Inside a track drive, a short shaft takes torque from a clutch to an overhung bevel pinion.

Positions are from the gear-side face of the bearing pair, positive towards the gear:
- Two 6000 bearings (10 × 26 × 8) side by side, from −16 to 0. The shaft must be located by their inner rings in both directions.
- Clutch rotor: its face is at −20. Its bore is 8 mm, with a flat 3 mm from the axis, and 12.5 mm deep.
- Bevel pinion: bore 8 mm, back face at +1, with a 3 mm cross hole at +4. The middle of its teeth is at +12, at a radius of 8 mm.
- Torque: 3.3 N m in steady running at about 105 rpm, and up to 8 N m at a stall.
- The shaft runs in grease in a sealed case.
- Quantity: 80 a year.

The weak place is the cross hole, where an 8 mm shaft loses 3 mm of its section and the overhung gear bends it on every turn. At a stall the tooth load is about 8/0.008 = 1,000 N, or 1,060 N with its radial part. With a lever of 8 mm and about 18 mm³ of section modulus, this gives some 470 MPa. Steady running gives about 200 MPa, reversing each turn.

Annealed stainless would yield, so I use 42CrMo4 bar, quenched and tempered as sold. In grease it needs no coating.

Against fatigue the plain bar falls short. The edge of the hole about doubles the steady stress, to some 400 MPa, and with a tensile strength of about 1,000 MPa a machined surface endures only about 0.5 × 1,000 × 0.75 = 375 MPa. At 105 rpm a million turns take just 160 hours, so a plain shaft could crack there in service. I therefore have it gas-nitrided, 0.3 mm deep, after the hole is drilled. On so small a shaft with a cross hole this raises the endurance by at least half, to some 1.5 × 375 = 560 MPa, against the 400 MPa at the hole's edge. It is done at about 520 °C, below the bar's tempering temperature, so the core keeps its strength.

Each face grows by about 0.01 mm in nitriding, so the shaft is machined 0.02 mm under size on its diameters, 0.01 mm low on the flat and 0.02 mm over size in the hole. The model gives the finished sizes; without the allowance clutch and gear would not slide on.

The shaft is turned, 47 mm long. A 13 mm collar, 1 mm thick, stands between bearings and gear, and a circlip groove behind the bearings holds their inner rings against it. The seat is 10.01 mm, a light press. The clutch end is 8 mm with a milled flat 12 mm long. The 3 mm hole is slightly undersize, so the cross pin stays put.

The part in build123d (millimetres):

```python
"""Pinion shaft."""

from functools import cache
from build123d import *

PINION_BEARING_Y = (88, 96)
PINION_PIN_Y = 108
DOWEL_FIT = 0.02
Y = Vector(0, 1, 0)
UP = (Align.CENTER, Align.CENTER, Align.MIN)


def seat(point, way, x_dir=None):
    """The place at point whose z axis is way."""
    return Location(Plane(origin=point, x_dir=x_dir, z_dir=way))


def section(*corners):
    """The half section of a turned piece, through (r, z) or (r, z, chamfer)."""
    points = []
    for before, corner, after in zip(corners[-1:] + corners, corners, corners[1:] + corners[:1]):
        at = Vector(corner[0], 0, corner[1])
        points += [at + (Vector(n[0], 0, n[1]) - at).normalized() * corner[2] for n in (before, after)] if len(corner) > 2 else [at]
    return Face(Wire.make_polygon(points))


def sink(points, way, *steps):
    """Cuts a round hole at each point, along way, through steps (diameter, depth)."""
    tool = Solid.revolve(section((0, steps[0][1]), *[(d / 2, z) for d, z in steps], *[(0, steps[-1][1])][:steps[-1][0] > 0]), 360, Axis.Z)
    add([seat(p, way) * tool for p in points], mode=Mode.SUBTRACT)


def hole(points, way, d, depth):
    sink(points, way, (d, 0), (d, depth))


@cache
def make_pinion_shaft():
    """z runs along the shaft towards the gear; the gear-side face of the bearing pair is at z = 104"""
    # Finished sizes, after gas nitriding 0.3 deep, in which each face grows by about 0.01
    first, collar = PINION_BEARING_Y[0], PINION_BEARING_Y[1] + 8
    with BuildPart() as shaft:
        revolve(section((0, 72), (3.99, 72, 0.5), (3.99, first - 3), (5.005, first - 3, 0.4), (5.005, first - 1.1), (4.8, first - 1.1), (4.8, first), (5.005, first),
                        (5.005, collar), (6.5, collar), (6.5, collar + 1), (3.99, collar + 1), (3.99, 119, 0.5), (0, 119)), Axis.Z)
        with Locations((0, 5, 72)):  # flat for the clutch
            Box(10, 4, 12, align=UP, mode=Mode.SUBTRACT)
        hole([(0, -5, PINION_PIN_Y)], Y, 3 - DOWEL_FIT, 10)
    return shaft.part


result = make_pinion_shaft()
```
